- Closes the rear of a desktop router's frame and carries the drive of its two long lead screws. 500 a year.
- Datum: midway between the screws, x across, y up. Screws at (±181, 0), each in a 16 × 5 mm bearing on the inner side that takes up to 158 N both ways.
- Two rails end on the inner face: M5 threads at (±181, ±28), M4 at (±162.5, 23.5). Their position scatters by some tenths. Rail covers: 4 mm pins at (±212.5, -29), M4 set screws at (±212.5, 39.5).
- NEMA 17 motor inside at (-136, -14), to move 1.5 up and 2 down. Idlers with 5 mm bores at (-153, -11.5) and (-119, -11.5).
- Sockets of a circuit board need x -95 to 62, y -31 to -12.5 open.
- The bed butts against it, top at y 19; long stock must pass over.
- M3 fixings: (±169, 0), (±169, -18), (-104, -25), (107, -25), (-98, 2), (60, 2).
- A 4 mm switch pin passes at (197, 9), a lead at (149, 0). The pin's 8 mm collar stops the gantry on the inner face.

The plate has to hold two thrust bearings exactly 362 mm apart, so it is milled from 8 mm 6061, with both seats and all holes cut from the inner face in one clamping. A 5 mm deep seat leaves a 3 mm shoulder behind each bearing. Two M3 screws beside each seat hold the outer ring. Their washers sit 0.2 mm deep, so that they land on the ring before the plate.

Each rail is located by one round hole of 5.1 mm at the bottom. The upper hole is a slot with 1 mm of length, which stops the rail from turning and takes up its scatter. The M4 threads scatter too, so their holes are 5 mm and leave the screws 0.5 mm each way, about what the slot gives. The usual 4.5 mm would leave 0.25 mm, half of that.

The motor's pilot hole and its four screw holes are slots 3.5 mm longer than wide, which gives the belt its tension. One window serves all the board's sockets. Between the rails the top edge drops to the bed's surface, so stock can overhang. The edges are broken by 0.5 mm and the plate is powder coated, with the seats, the 5.1 mm holes and slots, the 5 mm holes of the M4 screws, the pin holes and the threads masked. A coat of 0.08 mm would close a 5.1 mm hole to 4.94 mm, too tight for an M5 screw, and would cut the play of the M4 screws from 0.5 to 0.42 mm each way.

The part in CadQuery (millimetres):

```python
"""Rear plate. z = 0 is the outer face."""

import cadquery as cq

y_screw_x, y_screw_z = 181, 49  # the two Y screws
clear = {3: 3.4, 4: 4.5, 5: 5.5}  # clearance holes
fitted_d, port_play = 5.1, 1  # hole in which an M5 locates a rail, and how much longer than wide the slot of the rail's second M5 is
core = {3: 2.5, 4: 3.3, 5: 4.2, 8: 6.8}  # tap drills
pin_press = 0.02  # dowel holes are reamed under size
edge_break = 0.5
cutter_r = 3.5  # inside corners of the milled plates
bearing_d = 16
bearing_w = 5
bearing_seat_d = bearing_d - 0.01  # N7
bearing_relief_d = 12  # room behind the inner ring
retainer_r, retainer_thread = 10.8, 5.5  # two M3 screws hold in a bearing that takes thrust
retainer_seat_d, retainer_seat = 8, 0.2  # sunk under their washers and masked with the bearing's seat, so that the washers land on its outer ring first
motor_holes = 31
motor_bore = 22.2
track_offset = 10  # from a Y screw out to the gantry's upright, which carries the switch pin in the middle of its thickness
rail_in = -25
rail_port_z = 28
rail_small_port = (-18.5, 23.5)
small_port_d = 5  # wider than clear[4], for the scatter of the rail's M4 thread; masked
cover_ports = [(31.5, 39.5), (31.5, -29)]  # set screws above and pins below: with the set screws drawn, the cover swings out and down
plate_t, plate_half, plate_top, plate_bottom = 8, 220, 47, -35
plate_top_r, plate_bottom_r, ear_r = 10, 8, 17
bed_top = 19
socket_window = (-95, 62), (-31, -12.5)  # in the rear plate; the board's warm air leaves by it
y_motor, motor_rise, motor_drop = (-136, -14), 1.5, 2  # in its slots the motor takes the belt's pitch line from 780 to 786
idlers = [(y_motor[0] + s * 17, -11.5) for s in (-1, 1)]
guard_spacers = [(s * 169, z) for s in (-1, 1) for z in (0, -18)]
grommet_hole = 6
y_switch_z = 9
trip_hole_d = 6
y_lead_hole = (149, 0)
sheet_t = 1
tray_tab_w = 14
tray_tabs, tray_tab_hole = (-104, 107), 10
lid_x = (-105, 67)
lid_tab_hole = 36
lid_tabs = (lid_x[0] + tray_tab_w / 2, lid_x[1] - tray_tab_w / 2)
upright_t = 12
seal_mid = track_offset + upright_t / 2
rail_gap = y_screw_x + rail_in
floor_z = y_screw_z + plate_bottom + sheet_t


def mirrored(points):
    return [(-x, *rest) for x, *rest in reversed(points)] + list(points)


def square(at, side):
    return [(at[0] + sx * side / 2, at[1] + sy * side / 2) for sx in (-1, 1) for sy in (-1, 1)]


def retainers(places):
    return [(x, y + s * retainer_r) for x, y in places for s in (-1, 1)]


y_screws = mirrored([(y_screw_x, 0)])
small_screws = mirrored([(y_screw_x + rail_small_port[0], rail_small_port[1])])
cover_catches, cover_pins = (mirrored([(y_screw_x + x, z)]) for x, z in cover_ports)
rear_taps = [(x, plate_bottom + tray_tab_hole) for x in tray_tabs] + [(x, floor_z - y_screw_z + lid_tab_hole) for x in lid_tabs]
trip_hole = (y_screw_x + seal_mid, y_switch_z)


def prism(corners, t):
    """A plate through corners (x, y, radius)."""
    body = cq.Workplane("XY").polyline([c[:2] for c in corners]).close().extrude(t)
    for x, y, r in corners:
        body = body.edges(cq.selectors.NearestToPointSelector((x, y, t / 2))).fillet(r)
    return body


def motor_slots(body, places, width):
    """Slots in which the Y motor moves to tension the belt."""
    return (
        body.pushPoints([(x, z + (motor_rise - motor_drop) / 2) for x, z in places])
        .slot2D(motor_rise + motor_drop + width, width, 90)
        .cutBlind(plate_t)
    )


part = prism(
    [
        (-plate_half, plate_bottom, plate_bottom_r),
        (plate_half, plate_bottom, plate_bottom_r),
        *mirrored([(rail_gap, bed_top, cutter_r), (rail_gap, plate_top, ear_r), (plate_half, plate_top, plate_top_r)])[::-1],
    ],
    plate_t,
)

# windows
(x0, x1), (z0, z1) = socket_window
window = (
    cq.Workplane("XY")
    .box(x1 - x0, z1 - z0, plate_t, centered=False)
    .edges("|Z")
    .fillet(cutter_r)
    .translate((x0, z0, 0))
)
part = motor_slots(part.cut(window), [y_motor], motor_bore)

# bearing seats, and the broken edges of the inner face
inner_face = cq.Workplane("XY", origin=(0, 0, plate_t))
part = (
    part.copyWorkplane(inner_face)
    .pushPoints(y_screws)
    .circle(bearing_seat_d / 2)
    .cutBlind(-bearing_w)
    .faces(">Z")
    .edges()
    .chamfer(edge_break)
)

# bores with a lead-in from the outer face, and its broken edges
part = (
    part.copyWorkplane(cq.Workplane("XY"))
    .pushPoints(y_screws)
    .circle(bearing_relief_d / 2)
    .cutBlind(plate_t)
    .pushPoints(cover_pins)
    .circle((4 - pin_press) / 2)
    .cutBlind(plate_t)
    .pushPoints(cover_catches)
    .circle(4 / 2)
    .cutBlind(plate_t)
    .pushPoints([trip_hole])
    .circle(trip_hole_d / 2)
    .cutBlind(plate_t)
    .faces("<Z")
    .edges()
    .chamfer(edge_break)
)

# rail fixings
part = (
    part.pushPoints([(x, -rail_port_z) for x, _ in y_screws])
    .circle(fitted_d / 2)
    .cutBlind(plate_t)
    .pushPoints([(x, rail_port_z) for x, _ in y_screws])
    .slot2D(port_play + fitted_d, fitted_d, 90)
    .cutBlind(plate_t)
    .pushPoints(small_screws)
    .circle(small_port_d / 2)
    .cutBlind(plate_t)
)

# motor, idlers, guard, tabs and lead
part = (
    motor_slots(part, square(y_motor, motor_holes), clear[3])
    .pushPoints(idlers)
    .circle(5 / 2)
    .cutBlind(plate_t)
    .pushPoints(guard_spacers + rear_taps)
    .circle(3 / 2)
    .cutBlind(plate_t)
    .pushPoints([y_lead_hole])
    .circle(grommet_hole / 2)
    .cutBlind(plate_t)
)

# threads of the bearings' retaining screws
part = (
    part.copyWorkplane(inner_face)
    .pushPoints(retainers(y_screws))
    .circle(retainer_seat_d / 2)
    .cutBlind(-retainer_seat)
    .pushPoints(retainers(y_screws))
    .circle(3 / 2)
    .cutBlind(-retainer_thread)
    .pushPoints(retainers(y_screws))
    .circle(core[3] / 2)
    .cutBlind(-(retainer_thread + 1))
)

result = part
```
